In an air hammer's throttle valve, a 7 × 2 mm O-ring lies in a cup 11 mm wide and 1.7 mm deep, whose rim closes on a flat seat with an 8 mm bore; this small piece has to keep the rushing air from pulling the ring out. Taking the seat's face as datum with the valve shut, it fills the height from the cup's floor, 1.7 mm below, to the shoulder of a 3.93 mm push rod, 0.8 mm above, and the rod's 3.03 mm tenon passes through it. It carries the rod's push of up to 73 N, and must find its way back into the bore even when wear lets the open valve hang 0.32 mm off centre. Oiled air at 6.3 bar flows past; 3,000 pieces a year.

The ring can only leave through the mouth of its cup, so I narrow the mouth. A 7.7 mm head leaves a gap of 1.65 mm to the cup's wall, less than the 2 mm cord. Below the head, a 6 mm neck stands clear of the ring's 7 mm bore, so the ring is neither stretched nor pinched.

The head has 0.15 mm of room all round in the seat's bore. That alone would not forgive 0.32 mm off centre, and a square edge could land on the seat and hold the valve open. A 0.4 mm chamfer on the top edge steers it in.

The bore is 3.1 mm, free on the tenon. The rod's push bears on a narrow ring of about 4.6 mm², only 16 MPa, so turned brass C360 is strong enough, and it does not rust.

The model, in CadQuery:

```python
"""Valve bead. Held between the rod's shoulder and the cup's floor."""

import cadquery as cq

CUP_DEPTH = 1.7
BEAD_D, BEAD_T, BEAD_NECK_D, BEAD_BORE_D = 7.7, 0.8, 6, 3.1
BEAD_LEAD_IN = 0.4  # steers the bead into the seat's bore as the valve shuts


def half_section(points):
    """Half the section of a round piece, from (diameter, z) corners."""
    return cq.Workplane("XZ").polyline([(d / 2, z) for d, z in points]).close()


BEAD = [(BEAD_NECK_D, -CUP_DEPTH), (BEAD_NECK_D, 0), (BEAD_D - 0.4, 0), (BEAD_D, 0.2), (BEAD_D, BEAD_T - BEAD_LEAD_IN), (BEAD_D - 2 * BEAD_LEAD_IN, BEAD_T)]

bead = half_section([(BEAD_BORE_D, -CUP_DEPTH), *BEAD, (BEAD_BORE_D, BEAD_T)]).revolve(360, (0, 0), (0, 1))

result = bead
```
